Each hollow arm of our spray drone needs closing at both ends, so that damp air and spray from the motor end don't reach the electronics in the body. One part should serve both places: the bore is 53 mm at the inner end and tapers from 53.1 to 52.9 mm at the outer.

Three wires in a braided sleeve pass through side by side, 16.5 mm below the bore's axis: two of 3.5 mm with centres 7.2 mm apart, and a 2 mm one between them. They must not touch the metal bore or the rivet tails in it, and they shake with the rotors at 40 to 70 Hz. There's no pressure to hold, only splashes. The part goes in by hand after the wires are in place. The two in an arm stand 520 mm apart. With two to an arm and six arms, we need 2,400 a year.

A soft plug can seal two slightly different bores and hold the wires without chafing them, so I use closed-cell foam. It is cut flat from sheet by laser, which needs no tool and can follow changes in the wiring.

The disc is 54.5 mm across. In a 53 mm bore it is squeezed by 1.5 mm on the diameter, which holds it by friction and takes up the taper at the outer end. It is 6 mm thick.

The wires together measure 10.7 × 3.5 mm without their braid. Their slot is 11.5 × 4.5 mm, centred 16.5 mm below the axis, so they run straight through, held about 8 mm clear of the bore at each end. Between the ends this part can't keep them off the metal: over 520 mm, 1 mm of slack lets them sag 14 mm, onto the tube and the rivet tails, and nothing holds them taut. So I ask the wiring's designer for a closed-cell foam sleeve with a 6 mm wall, 510 mm long, put over the braid before the wires are drawn into the arm. It ends about 5 mm short of each plug, and where the wires sag, the foam lies on the metal and they don't. The slot is about half a millimetre loose round the two thicker wires, and more round the thin one, and the braid fills this only in part: it stops splashes but is not watertight, and damp air gets through. To keep that from the electronics too, I have the slot and slit of the inner plug filled with neutral-cure silicone at fitting, worked into the braid. The part is cut without a slit; one is made with a knife at fitting, to let the wires in.

The model, in OpenSCAD:

```openscad
// Arm bung. Closed-cell foam, one at each end of an arm: it keeps spray out, and
// holds the loom off the bore there. Between the two, the loom needs a foam sleeve
// of its own for that. The slit that lets the loom in is not drawn; at fitting, slot
// and slit of the inner bung are filled with silicone. The disc lies flat on XY; its
// +X is down in the arm.

$fn = 96;

BUNG_D = 54.5;
BUNG_T = 6;
BUNG_SLOT = [11.5, 4.5];
ESC_BOSS_TOP = -28;
ESC_LEADS = 10;
SPREADER_T = 1.5;
ESC_Z = ESC_BOSS_TOP + SPREADER_T;
LOOM_Z = ESC_Z + ESC_LEADS;

// Slot with round ends, long along Y; size = [overall length, width]
module slot(size) {
    hull()
        for (s = [-1, 1])
            translate([0, s * (size[0] - size[1]) / 2])
                circle(d = size[1]);
}

module bung() {
    linear_extrude(height = BUNG_T)
        difference() {
            circle(d = BUNG_D);
            translate([-LOOM_Z, 0])
                slot(BUNG_SLOT);
        }
}

bung();
```
